To fold a golf trolley, the user lifts the lever of a small toggle latch. The bare steel lever is narrow and hard to find among black frame parts, so it needs a finger pad.

- The pad sits on the lever's flat tip: steel 1.2 mm thick and 15 mm wide, with a 2.4 mm hole. The tip runs 8 mm beyond the hole, and 14 mm back toward the lever.
- Opening takes about 25 N at the pad, with a cold, wet or gloved hand.
- No sharp edge may face the fingers.
- It must be seen at a glance and stand rain.
- One per trolley, 3,000 a year.

A 25 N pull on a 15 mm strip of steel is unpleasant, so the pad gives the fingers a 35 mm disc to lift by. The disc is round, so it makes no difference if it turns on its fixing.

The fingers pull from below, on a rim 2 mm wide. Square edges at its foot would face them, which the brief forbids, so both are rounded to 0.8 mm. The lower edges of the steel tip, about 10 mm in from the disc's edge, face them too: the latch is bought, so its order must call for these to be deburred and rounded to 0.3 mm.

ABS is stiff enough at this load, and moulds in yellow, which stands out against a black frame. The top is a shallow dome 7.5 mm high with rounded shoulders. The underside is hollow, which keeps the top about 2 mm thick and avoids sink marks.

A central post, 5.2 mm across at its foot, stands on the steel. Its blind pilot hole is 5.9 mm deep and takes a 2.2 × 6.5 mm tapping screw from below. After the 1.2 mm tip, 5.3 mm of screw remains, so it cannot reach the visible face. The open underside lets the tool part without slides.

Alone, the post would be too weak for repeated pulls. With 25 N under one side of the rim, 16.5 mm out, its root would carry 410 N mm on a section modulus of 15.3 mm³: 27 MPa at a sharp corner, where ABS yields at about 40 MPa. So six ribs brace it, level with its foot and reaching 7 mm from the axis, where they bear on the steel however the disc is turned. They raise the modulus to about 62 mm³, which brings the stress down to about 7 MPa, and the post has a 0.5 mm radius at its root. The ribs taper from 1.2 mm thick at the top to 1 mm at the foot: they leave the tool easily, and are thin enough not to mark the top.

The model, in CadQuery:

```python
"""Latch pad."""

import cadquery as cq

PAD_D = 35


def outline(corners):
    """A closed sketch through corners (a, b), or (a, b, radius) where they are rounded."""
    points = [corner[:2] for corner in corners]
    sketch = cq.Sketch().polygon(points + points[:1])
    for a, b, radius in (corner for corner in corners if len(corner) == 3):
        sketch = sketch.vertices(cq.selectors.NearestToPointSelector((a, b, 0))).fillet(radius).reset()
    return sketch


def turned(corners):
    """Revolves a half section (radius, z) about the Z axis."""
    return cq.Workplane("XZ").placeSketch(outline(corners)).revolve(360, (0, 0, 0), (0, 1, 0))


r = PAD_D / 2
# braces the post, and bears on the steel
rib = (
    cq.Workplane("XY")
    .moveTo(4.5, 0)
    .rect(5, 1)
    .workplane(offset=6)
    .moveTo(4.55, 0)
    .rect(5.1, 1.2)
    .loft()
)
thumb = turned([(0, 7.5), (r - 6, 7.2, 6), (r - 0.2, 5, 3), (r, 0, 0.8), (r - 2, 0, 0.8), (r - 2.2, 3.6, 1.5), (r - 6.3, 5.2), (2.7, 5.4, 0.5), (2.6, 0), (0.92, 0), (0.86, 5.9), (0, 5.9)])
for i in range(6):
    thumb = thumb.union(rib.rotate((0, 0, 0), (0, 0, 1), 60 * i))

result = thumb
```
